The right main wheel of a jet-shaped toy drone hangs below the body on this leg, which also serves as its axle.

All places in mm: x aft from the nose, y to the right, z up from the floor.
- Wheel: middle at x 255, y 52, z 9; bore 1.45. Its inner boss reaches y 48.3 and needs something to stop on. A cap with a 1.05 square bore is pushed on outside, and its floor lies at y 55.9.
- Body: a slot open downward, centred at x 242, y 32, its mouth at z 33 and its roof at z 41. At the mouth it is 5.8 long fore and aft and 1.28 wide, and it narrows to 5.6 and 1.1 at the roof.
- The leg is pushed in by hand and must stay without screws or glue.
- Landing: 9 N upward at the wheel, ten times the aircraft's weight, with no lasting bend.
- Used on floors and damp grass.
- 200,000 a year.

One piece of wire can be axle, spring and fastening at once. The bores of wheel and cap and the width of the slot suit 1.2 mm wire, in spring-hard 301 stainless, which also stands damp grass.

From the axle's end at y 55.9 the wire runs in through the wheel and turns upward at y 47. The wheel's boss stops on that bend. The wire then slants in and forward to the slot, and ends in a hairpin 6.0 mm wide. The slot is 5.8 mm long at its mouth and a little shorter above, so the hairpin springs against its ends and holds itself.

The landing load bends the wire most at the slot's mouth. The wheel is 20 mm outboard and 10.6 mm aft of it, a lever of 22.6 mm. So 9 N gives 203 N·mm, and over a section modulus of 0.170 mm³ that is 1,200 MPa, under the 1,500 or so that this wire should bear. A harder landing will bend it.

Every bend has the same 2.4 mm radius, so one bending tool will do.

CAD program (CadQuery, mm):

```python
"""Right leg."""

import math
import cadquery as cq

WHEEL_D = 18
MAIN_WHEEL_X, MAIN_WHEEL_Y = 255, 52
WIRE_D = 1.2
WIRE_BEND_R = 2.4
AXLE_IN, AXLE_OUT = 5, 3.9  # from the wheel's middle to the leg and to the wire's end
MAIN_SOCKET, SOCKET_Z, SOCKET_DEPTH = (242, 32), 33, 8
KNEE_Z, HIP_Z = 17, 29.5
SOCKET_TOP = SOCKET_Z + SOCKET_DEPTH
AXLE_Z = WHEEL_D / 2
HAIRPIN_Z = SOCKET_TOP - WIRE_D / 2


def leg_corners():
    """Corners of a leg's centre line, from the axle's end to the free end of its hairpin."""
    (x, y), knee = MAIN_SOCKET, MAIN_WHEEL_Y - AXLE_IN
    return [
        (MAIN_WHEEL_X, MAIN_WHEEL_Y + AXLE_OUT, AXLE_Z),
        (MAIN_WHEEL_X, knee, AXLE_Z),
        (MAIN_WHEEL_X, knee, KNEE_Z),
        (x + WIRE_BEND_R, y, HIP_Z),
        (x + WIRE_BEND_R, y, HAIRPIN_Z),
        (x - WIRE_BEND_R, y, HAIRPIN_Z),
        (x - WIRE_BEND_R, y, SOCKET_Z),
    ]


def make_right_leg():
    corners = [cq.Vector(*c) for c in leg_corners()]
    edges, start = [], corners[0]
    for before, corner, after in zip(corners, corners[1:], corners[2:]):
        back, on = (before - corner).normalized(), (after - corner).normalized()
        half = math.acos(back.dot(on)) / 2
        reach = WIRE_BEND_R / math.tan(half)
        bend_start, bend_end = corner + back * reach, corner + on * reach
        bend_middle = corner + (back + on).normalized() * (WIRE_BEND_R / math.sin(half) - WIRE_BEND_R)
        if (bend_start - start).Length > 1e-6:
            edges.append(cq.Edge.makeLine(start, bend_start))
        edges.append(cq.Edge.makeThreePointArc(bend_start, bend_middle, bend_end))
        start = bend_end
    edges.append(cq.Edge.makeLine(start, corners[-1]))
    path = cq.Wire.assembleEdges(edges)
    return (
        cq.Workplane("XZ", origin=corners[0].toTuple())
        .circle(WIRE_D / 2)
        .sweep(cq.Workplane(obj=path), transition="transformed")
    )


result = make_right_leg()
```
